Free ankle joint of an exoskeleton: this piece links the shin strut to a plate under the shoe's heel. Datum: ankle axis, 80 mm above the floor.

At the axis it carries a flanged plain bush, 14 bore, 16 outside, 6 long including a 1 mm flange that faces the strut. An 8 mm pin stands out of the strut, 20 mm above the axis, and reaches 4 mm into this piece's thickness; it has to stop the foot at 45° up and 45° down. The heel plate's outer wall has M5 threads 64 mm below the axis, at the middle and 17 mm either side. A clamp screw turns in the middle one.

The floor pushes up with 150 N, 56 mm inward of this piece's inner face, and a stumble adds 90 N sideways at the sole. Street dust, dry. 100 a year.

All of it lies in one plane, so I cut it from 5 mm sheet, which matches the bush's 5 mm body.

The stops need no extra parts: a curved slot, 8.3 mm wide on a 20 mm radius, lets the pin travel exactly 45° each way. A 28 mm radius head leaves 3.8 mm of metal outside the slot.

Below, the plate is 40 mm wide, then spreads to 52 mm for the three 5.5 mm screw holes. It ends 6 mm above the floor.

A 26 × 14 mm window saves mass and leaves 26 mm of width. There the bending is at most 150 × 58.5 + 90 × 52 = 13.5 N m, or 13 500 / (26 × 5² / 6) = 125 MPa. 7075-T6 takes that with a wide margin for kicks against kerbs. The bush's hole is reamed, and the surface stays bare, which dry use allows.

The model, in CadQuery:

```python
"""Heel bracket. x points up from the ankle axis."""

import math
import cadquery as cq

ANKLE_HEIGHT = 80
ANKLE_RANGE = (-45, 45)
CLEARANCE = {2.5: 2.9, 3: 3.4, 4: 4.5, 5: 5.5}
LINK_T = 5
ANKLE_BUSH_OD = 16
ANKLE_STOP_R = 20
ANKLE_STOP_D = 8
ANKLE_SLOT_PLAY = 0.3
BRACKET_R, BRACKET_FOOT, BRACKET_WAIST, BRACKET_LOW, HEEL_BOLT_Z = 28, 52, 40, 6, 16
HEEL_BOLTS = (-17, 17)
BRACKET_HOLES = [(HEEL_BOLT_Z - ANKLE_HEIGHT, y) for y in (0, *HEEL_BOLTS)]  # the wing screw passes through the middle one

low, knee = BRACKET_LOW - ANKLE_HEIGHT, 2 * HEEL_BOLT_Z - BRACKET_LOW - ANKLE_HEIGHT
half = [(low, BRACKET_FOOT / 2), (knee, BRACKET_FOOT / 2), (-BRACKET_R - 6, BRACKET_WAIST / 2), (0, BRACKET_WAIST / 2)]
play = math.degrees(ANKLE_SLOT_PLAY / 2 / ANKLE_STOP_R)


def polar(radius, angle, along=0):
    """The point at a radius and an angle in degrees, moved along the tangent."""
    a = math.radians(angle)
    return (radius * math.cos(a) - along * math.sin(a), radius * math.sin(a) + along * math.cos(a))


outline = (
    cq.Workplane("XY")
    .polyline([(x, -y) for x, y in half] + half[::-1])
    .close()
    .extrude(LINK_T)
    .union(cq.Workplane("XY").circle(BRACKET_R).extrude(LINK_T))
    .edges("|Z")
    .filter(lambda e: e.Center().x < -1)
    .fillet(6)
)

# the ankle's two stops
start, end = ANKLE_RANGE[0] + play, ANKLE_RANGE[1] - play
middle = (start + end) / 2
slot_r = (ANKLE_STOP_D + ANKLE_SLOT_PLAY) / 2
inner, outer = ANKLE_STOP_R - slot_r, ANKLE_STOP_R + slot_r
stops = (
    cq.Workplane("XY")
    .moveTo(*polar(inner, start))
    .threePointArc(polar(inner, middle), polar(inner, end))
    .threePointArc(polar(ANKLE_STOP_R, end, slot_r), polar(outer, end))
    .threePointArc(polar(outer, middle), polar(outer, start))
    .threePointArc(polar(ANKLE_STOP_R, start, -slot_r), polar(inner, start))
    .close()
    .extrude(LINK_T)
)

bracket = (
    outline.cut(stops)
    .faces(">Z")
    .workplane(origin=(0, 0, 0))
    .hole(ANKLE_BUSH_OD)
    .pushPoints(BRACKET_HOLES)
    .hole(CLEARANCE[5])
    .pushPoints([(-BRACKET_R - 6, 0)])
    .slot2D(26, 14)
    .cutThruAll()
)

result = bracket
```
